This piece closes the shaft end of a servo motor, holds the front bearing and mounts the motor. Distances run back from the mounting face.

- Machine: 50 H7 bore, 5 mm deep; four M4 screws, driven from the motor's side, on the diagonals of a 70 mm circle.
- Motor body: 60 mm square, front face at 7.5, bore 54.3 H7. Seen from the shaft end, M3 threads lie 26.5 left and 16.3 above centre, then every quarter turn. Its corners are recessed to 20.3 from the centre lines for the M4 heads.
- O-ring 52.5 × 1 in that bore.
- Bearing 35 × 11, from 2.9 to 13.9, free to slide; a wave washer, 28 to 34 across, fills 1 mm ahead of it.
- The 14 mm shaft passes through. An optional 28 × 4 seal starts 3 mm ahead of the face.
- Live winding begins at 14.3, 24 mm from the axis, and slopes back to 15.5 behind the bearing's rim.

The bearing brings 340 N radially and the washer 60 N. About 60 W of heat leaves here. 50,000 a year.

A die casting in A380 suits 50,000 a year and conducts the heat. Only the fits, joint faces, groove and holes are machined. Bearing seat and spigot are turned in one chucking, so the bearing runs true to the body's bore.

The pilot is 49.99 mm across and 3 mm high. The ears are 6.5 mm thick. The M3 screws sit in pockets 3.6 mm deep, so their 3 mm heads stay 0.6 mm below the mounting face.

Between bearing boss and spigot, eight cored wells leave ribs, 2 mm thick at their edge, which tie the boss to the spigot without a thick, porous mass. The boss ends at 13 mm, short of the winding. Bearing pressure is only 340/(35 × 10), about 1 MPa.

The washer presses outside the 28 mm seal recess, where 4.9 mm of metal backs it. The O-ring's groove leaves 0.8 mm for the 1 mm cord, a squeeze of 20 %.

CAD program (CadQuery, mm):

```python
"""Front flange.

z = 0 is the mounting face and z runs toward the shaft end, so distances back from the face are negative.
Seen from the shaft end, x runs right and y up.
"""

import math
import cadquery as cq

FRAME = 60
HALF = FRAME / 2
RECESS = 20.3                       # corner recesses, which let a key reach the mounting screws
COVE_R, LOBE_R = 6, 2.5             # the cove clears the head of an M4 socket screw
FLANGE_BACK = -7.5
TIE = (-26.5, 16.3)                 # screws into the motor body, repeated every quarter turn
COVER_TIE = (-TIE[1], -TIE[0])      # the other four lobes, which take no screw here
TIE_CLEAR = 3.4
LEAD_IN = 0.4
SPIGOT_PLAY = 0.03                  # H7 on g6
STOCK = 0.5                         # machining stock on the die castings
DIE_DRAFT, CORE_DRAFT = 2, 4
EAR, EAR_R = 6.5, 5
PILOT_D, PILOT_H = 49.99, 3
MOUNT_PCD, MOUNT_D, MOUNT_SINK = 70, 4.5, 5.1
POCKET_W, POCKET_DEPTH = 6.7, 3.6
SEAL_SEAT_D, SEAL_SEAT_Z = 28, -1   # takes the optional 14 x 28 x 4 shaft seal, whose lip runs on the ground shaft end
LIP_D = 18
FRONT_SPIGOT_Z, FRONT_BOSS_Z, FRONT_BOSS_D = -11, -13, 40
SPIGOT_BORE = 49.6
WELL_Z, RIBS, RIB_W = -2.5, 8, 2
FRONT_REGISTER = 54.3
FRONT_BEARING, FRONT_BEARING_Z = (15, 35, 11), -2.9            # stays 1.5 from the coils
SEAT_PLAY = 0.01
WAVE_ROOM = 1
WAVE_FLOOR_Z = FRONT_BEARING_Z + WAVE_ROOM
FRONT_RING = (52.5, 1, -9.2, 1.3)
SQUEEZE = 0.2


def polar(radius, angle):
    return radius * math.cos(math.radians(angle)), radius * math.sin(math.radians(angle))


def spun(points, angle):
    """Points (x, y, ...) turned about the axis."""
    c, s = polar(1, angle)
    return [(x * c - y * s, x * s + y * c, *rest) for x, y, *rest in points]


def around(points, count=4):
    return [p for k in range(count) for p in spun(points, 360 * k / count)]


def outline(points, workplane):
    """A closed wire through corners (x, y) or (x, y, radius)."""
    path = workplane
    for i, (x, y, *radius) in enumerate(points):
        corner = start = cq.Vector(x, y)
        if radius:
            r = radius[0]
            before = (cq.Vector(*points[i - 1][:2]) - corner).normalized()
            after = (cq.Vector(*points[(i + 1) % len(points)][:2]) - corner).normalized()
            half = before.getAngle(after) / 2
            start = corner + before * (r / math.tan(half))
            middle = corner + (before + after).normalized() * (r / math.sin(half) - r)
            end = corner + after * (r / math.tan(half))
        path = path.lineTo(start.x, start.y) if i else path.moveTo(start.x, start.y)
        if radius:
            path = path.threePointArc((middle.x, middle.y), (end.x, end.y))
    return path.close()


def turned(points):
    """A half section (r, z) revolved about the axis."""
    return outline(points, cq.Workplane("XZ")).revolve(360, (0, 0, 0), (0, 1, 0))


def level(z):
    return cq.Workplane("XY", origin=(0, 0, z))


def lean(height, angle):
    return abs(height) * math.tan(math.radians(angle))


def gland(ring):
    """An O-ring's groove: bottom diameter, front and back."""
    bore, cord, z, width = ring
    return bore + SQUEEZE * cord, z + width / 2, z - width / 2


def groove(ring):
    d, front, back = gland(ring)
    return turned([(d / 2, front), (d / 2 + 1.5, front), (d / 2 + 1.5, back), (d / 2, back)])


TIES, COVER_TIES = around([TIE]), around([COVER_TIE])
MOUNTS = around([polar(MOUNT_PCD / 2, 45)])
CORNER = [(HALF, RECESS, LOBE_R), (RECESS, RECESS, COVE_R), (RECESS, HALF, LOBE_R)]


def flange_well():
    """One of the cored pockets between bearing boss and spigot, from one rib to the next."""
    root = (RIB_W / 2 / math.tan(math.pi / RIBS), RIB_W / 2)
    mouth = (
        cq.Sketch()
        .circle(SPIGOT_BORE / 2)
        .circle(FRONT_BOSS_D / 2 + 0.35, mode="s")
        .polygon([root, (FRAME, RIB_W / 2), *spun([(FRAME, -RIB_W / 2)], 360 / RIBS), root], mode="i")
        .vertices()
        .fillet(1.8)
    )
    return (
        level(FRONT_SPIGOT_Z)
        .placeSketch(mouth)
        .extrude(WELL_Z - FRONT_SPIGOT_Z, taper=CORE_DRAFT)
        .faces(">Z")
        .edges()
        .fillet(1)
    )


def flange_casting():
    boss, core = FRONT_BOSS_D / 2, flange_well()
    seat, lip, spigot = FRONT_BEARING[1] / 2 - STOCK, LIP_D / 2 - STOCK, FRONT_REGISTER / 2 + STOCK
    floor = WAVE_FLOOR_Z - STOCK
    casting = outline(around([(HALF, HALF, EAR_R)]), level(-EAR)).extrude(EAR + STOCK, taper=DIE_DRAFT)
    casting = casting.union(outline(around(CORNER), level(-EAR)).extrude(FLANGE_BACK + EAR - STOCK))
    # pilot, spigot and bearing boss
    casting = casting.union(turned([
        (0, PILOT_H), (PILOT_D / 2 + STOCK - 0.15, PILOT_H), (PILOT_D / 2 + STOCK, 0), (spigot, -EAR),
        (spigot - 0.2, FRONT_SPIGOT_Z), (boss + 0.35, FRONT_SPIGOT_Z), (boss + 0.2, FRONT_BOSS_Z, 0.5), (0, FRONT_BOSS_Z)]))
    for k in range(RIBS):
        casting = casting.cut(core.rotate((0, 0, 0), (0, 0, 1), (180 + 360 * k) / RIBS))
    # cored bore
    casting = casting.cut(turned([
        (0, PILOT_H), (SEAL_SEAT_D / 2 - STOCK + 0.2, PILOT_H), (SEAL_SEAT_D / 2 - STOCK - 0.15, SEAL_SEAT_Z + STOCK, 0.8),
        (lip + 0.15, SEAL_SEAT_Z + STOCK), (lip - 0.15, floor), (seat - 0.3, floor, 0.8), (seat + 0.3, FRONT_BOSS_Z),
        (0, FRONT_BOSS_Z)]))
    # screw pockets, open to the edge
    half = POCKET_W / 2 + lean(POCKET_DEPTH + STOCK, CORE_DRAFT) / 2
    pocket = [(TIE[0] + half, TIE[1] + half, half - 0.1), (-HALF - 2, TIE[1] + half), (-HALF - 2, TIE[1] - half), (TIE[0] + half, TIE[1] - half, half - 0.1)]
    for angle in range(0, 360, 90):
        casting = casting.cut(outline(spun(pocket, angle), level(STOCK)).extrude(-POCKET_DEPTH - STOCK, taper=CORE_DRAFT))
    # cored mounting holes
    casting = casting.cut(level(STOCK).pushPoints(MOUNTS).circle(MOUNT_D / 2 - 0.15).extrude(-EAR - STOCK, taper=CORE_DRAFT))
    # the lobes without a screw are cored from behind
    return casting.cut(level(FLANGE_BACK - STOCK).pushPoints(COVER_TIES).circle(2).extrude(5, taper=CORE_DRAFT))


FLANGE_FACE = [(PILOT_D / 2 - 0.3, PILOT_H), (PILOT_D / 2, PILOT_H - 0.3), (PILOT_D / 2, 0), (FRAME * 0.7, 0)]
FLANGE_SPIGOT = [((FRONT_REGISTER - SPIGOT_PLAY) / 2 - LEAD_IN, FRONT_SPIGOT_Z), ((FRONT_REGISTER - SPIGOT_PLAY) / 2, FRONT_SPIGOT_Z + LEAD_IN),
                 ((FRONT_REGISTER - SPIGOT_PLAY) / 2, FLANGE_BACK), (FRAME * 0.7, FLANGE_BACK)]
FLANGE_RECESS = [(SEAL_SEAT_D / 2 + 0.8, PILOT_H), (SEAL_SEAT_D / 2, PILOT_H - 0.8), (SEAL_SEAT_D / 2, SEAL_SEAT_Z), (LIP_D / 2, SEAL_SEAT_Z)]
FRONT_SEAT_R = (FRONT_BEARING[1] + SEAT_PLAY) / 2
FLANGE_BORE = [(FRONT_SEAT_R + LEAD_IN, FRONT_BOSS_Z), (FRONT_SEAT_R, FRONT_BOSS_Z + LEAD_IN), (FRONT_SEAT_R, WAVE_FLOOR_Z), (LIP_D / 2, WAVE_FLOOR_Z)]

flange = (
    cq.Workplane("XY")
    .add(flange_casting())
    .cut(turned([*FLANGE_FACE, (FLANGE_FACE[-1][0], PILOT_H)]))
    .cut(turned([*FLANGE_SPIGOT, (FLANGE_SPIGOT[-1][0], FRONT_SPIGOT_Z)]))
    .cut(turned([(0, PILOT_H), *FLANGE_RECESS, *FLANGE_BORE[::-1], (0, FRONT_BOSS_Z)]))
    .cut(groove(FRONT_RING))
    .pushPoints(MOUNTS)
    .cskHole(MOUNT_D, MOUNT_SINK, 90)
    .pushPoints(TIES)
    .hole(TIE_CLEAR)
)

result = flange
```
